The spindle of an oil turning joint has to turn with the crusher's frame, but errors in the frame's place must not force it sideways. A loose fork on the spindle does this, and it needs something fixed on the frame to bear against. That is your part.

Datum: slew axis and the underside of the frame's top plate, where the part is fixed. The fork is 10 mm thick, with its middle 163.5 mm below the plate. Its slot is 34 mm wide in x, opens outward from a round end that begins 95 mm from the axis, and is to be engaged 115 mm from the axis. One of the frame's cheeks stands at y = 143 mm. The seals drag with about 460 N m, in both directions. The place is inside the frame, greasy and dusty. Quantity: 60 a year.

460 N m at 115 mm is 4.0 kN across the post, reversing whenever the slew reverses. The spindle gets the same push sideways, which its guide bands have to bear. At its weld to the top plate that bends it with 4.0 kN × 163.5 mm = 654 N m. A plain bar 30 mm wide and 15 mm thick would see 290 MPa there, too much for a weld under reversing load.

So I cut a tapered plate from 15 mm S355 by laser. It is 90 mm wide at the weld, which brings the stress there down to 32 MPa, and 30 mm wide over the last 35 mm, which leaves 2.8 mm of play in the fork's slot, as the post's inner corners stand 4.5 mm inside its round end. The highest stress lies in the taper, at about 45 mm width, and is some 43 MPa. The post is 180 mm long and so reaches 11.5 mm past the fork, which can't slip off. It needs no machining, as the loose fork takes up the weld's errors.

These stresses hold only where the fork bears squarely on the post, and as drawn it doesn't. An inner corner of the post meets the slot's round end first, some 15° off square, so the fork also pushes the post outward with 1.1 kN. Over 163.5 mm that bends it through its 15 mm thickness and adds 55 MPa at the weld, which then sees some 88 MPa instead of 32. So the fork's slot must be cut 10 mm deeper, to begin 85 mm from the axis. Then its straight flanks bear on the post, with 4 mm of play, and the sums above hold.

The part in build123d (millimetres):

```python
"""Drive post, drawn flat: y = 0 at its free tip and y = 180 at its weld to the top plate; x is the frame's x, and z runs through its thickness."""

from math import asin, atan2, cos, degrees, dist, radians, sin
from build123d import *

DRIVE_POST_L = 180
DRIVE_POST_T, DRIVE_POST_ROOT, DRIVE_POST_W, DRIVE_POST_TIP_L = 15, 90, 30, 35  # a plate that tapers from its weld to the tip in the fork


def polar(radius, angle, centre=(0, 0)):
    return (centre[0] + radius * cos(radians(angle)), centre[1] + radius * sin(radians(angle)))


def outline(*nodes, origin=(0, 0)):
    """A face bounded by arcs and their tangents, anticlockwise. A node is a corner (x, y) or an arc's centre and radius (x, y, r); r is negative in a hollow."""
    nodes = [(n[0] - origin[0], n[1] - origin[1], n[2] if len(n) > 2 else 0) for n in nodes]
    pairs = list(zip(nodes, nodes[1:] + nodes[:1]))
    headings = [degrees(atan2(b[1] - a[1], b[0] - a[0]) - asin((b[2] - a[2]) / dist(a[:2], b[:2]))) for a, b in pairs]
    with BuildSketch() as sketch:
        with BuildLine():
            for (a, b), before, heading in zip(pairs, headings[-1:] + headings, headings):
                if a[2]:
                    turn = (heading - before) % 360 if a[2] > 0 else -((before - heading) % 360)
                    ThreePointArc(*(polar(a[2], before + turn * part - 90, a) for part in (0, 0.5, 1)))
                Line(polar(a[2], heading - 90, a), polar(b[2], heading - 90, b))
        make_face()
    return sketch.sketch


side = [(DRIVE_POST_W / 2, 0), (DRIVE_POST_W / 2, DRIVE_POST_TIP_L), (DRIVE_POST_ROOT / 2, DRIVE_POST_L)]
with BuildPart() as post:
    extrude(outline(*side, *[(-x, y) for x, y in reversed(side)]), DRIVE_POST_T)

result = post.part
```
